At the front of an air cylinder, a rod seal 2.5 mm high sits in a recess 9 mm across and 3.5 mm deep in the outer face of a rod cover; this part keeps it there and passes the cover's air load to a retaining ring. Everything lies in a 13 mm bore: from the body's end face, the ring's inner face is at 2.9 mm and the cover's outer face must come to rest at 4.1 mm, while the ring leaves a 9.4 mm opening. A 5.97 mm rod, guided by the cover, runs through at up to 500 mm/s and mustn't touch; the air load is 110 N at proof pressure, and at full stroke the piston's bumper also strikes the cover, with up to 0.055 J. 6,000 are needed a year.

The distance between ring and cover fixes the flange at 1.2 mm thick. Cover and ring both bear on its outer part, so most of the 110 N passes straight through in compression and the flange hardly bends. The knock at full stroke takes the same path: even 400 N on the roughly 40 mm² where they bear is only 10 MPa, which brass takes easily.

A spigot, 8.9 mm across and 0.8 mm long, reaches into the recess. It leaves the seal 2.7 mm, so the 2.5 mm seal is held but not crushed.

The bore is 6.2 mm, a gap of 0.115 mm round the rod. The 12.9 mm flange can shift by 0.05 mm in its bore, and the rod still runs clear. A wider hole would back the seal less well.

All of this is round, so it is turned from free-cutting brass, and nickel plated. Small chamfers on spigot and flange help it into place.

The part in build123d (millimetres):

```python
"""Seal support.

z = 0 is the flange's face on the rod cover, 4.1 mm inside the body's end face; z points outward, to the retaining ring.
"""

from build123d import *

SEAT_D = 13
SLIP = 0.05
ROD_SEAL_D = 9
SUPPORT_T, SUPPORT_SPIGOT, SUPPORT_BORE = 1.2, 0.8, 6.2


def outline(points, plane=Plane.XY):
    with BuildSketch(plane) as sketch:
        with BuildLine():
            Polyline(*points, close=True)
        make_face()
    return sketch.sketch


def turned(points):
    """Revolves (radius, z) points about z."""
    revolve(outline(points, Plane.XZ), Axis.Z)


r, spigot = (SEAT_D - 2 * SLIP) / 2, (ROD_SEAL_D - 2 * SLIP) / 2
with BuildPart() as support:
    turned([(SUPPORT_BORE / 2, -SUPPORT_SPIGOT), (spigot - 0.2, -SUPPORT_SPIGOT), (spigot, 0.2 - SUPPORT_SPIGOT), (spigot, 0),
            (r - 0.2, 0), (r, 0.2), (r, SUPPORT_T), (SUPPORT_BORE / 2, SUPPORT_T)])

result = support.part
```
